A TV stand's frame comes apart at two butt joints between upright 25 mm steel tubes, nominally 22 mm in the bore but as tight as 21.55 mm. This part lines up each joint, stays in the lower tube for good and lets the owner push the upper tube on by hand; it carries 25 N·m of bending towards the screen. From the joint, the tubes have 7 mm holes for M6 screws 30 mm up and 35 mm down, and two 9 mm weld openings 12 and 58 mm down, all facing the screen. Yearly need: 40,000.

Pipe of 21.3 × 2.6 mm fits this bore without machining its outside. At that size it has 0.7 mm of play in a nominal tube and still 0.25 mm in the tightest; ordinary pipe may run to 21.8 mm, so it is ordered to a closer limit. The welds below and the screw above pull it against the same side of both tubes, so the play doesn't become rock.

It reaches 70 mm each way, past the lower weld opening. At the joint, 25 N·m on 639 mm³ gives 39 MPa, so S235 is enough.

The 2.6 mm wall takes an M6 thread directly, with about two and a half turns. Two such holes, 30 mm above and 35 mm below the joint, are in one wall only. The lower one also lets a screw hold the pipe in place for welding. Chamfers of 1.5 mm on both ends guide it into the tubes.

The part in CadQuery (millimetres):

```python
"""Spigot."""

import cadquery as cq

TUBE = 25
SPIGOT_D, SPIGOT_WALL = 21.3, 2.6
SPIGOT_IN, SPIGOT_OUT, SPIGOT_LEAD = 70, 70, 1.5
LOCK_M = 6
LOCK_UP = 30
PEG_FIX = -35

spigot = (
    cq.Workplane("XY")
    .workplane(offset=-SPIGOT_IN)
    .circle(SPIGOT_D / 2)
    .circle(SPIGOT_D / 2 - SPIGOT_WALL)
    .extrude(SPIGOT_IN + SPIGOT_OUT)
    .edges(cq.selectors.RadiusNthSelector(-1))
    .chamfer(SPIGOT_LEAD)
)

holes = (
    cq.Workplane("XZ")
    .pushPoints([(0, LOCK_UP), (0, PEG_FIX)])
    .circle(LOCK_M / 2)
    .extrude(-TUBE)
)

result = spigot.cut(holes)
```
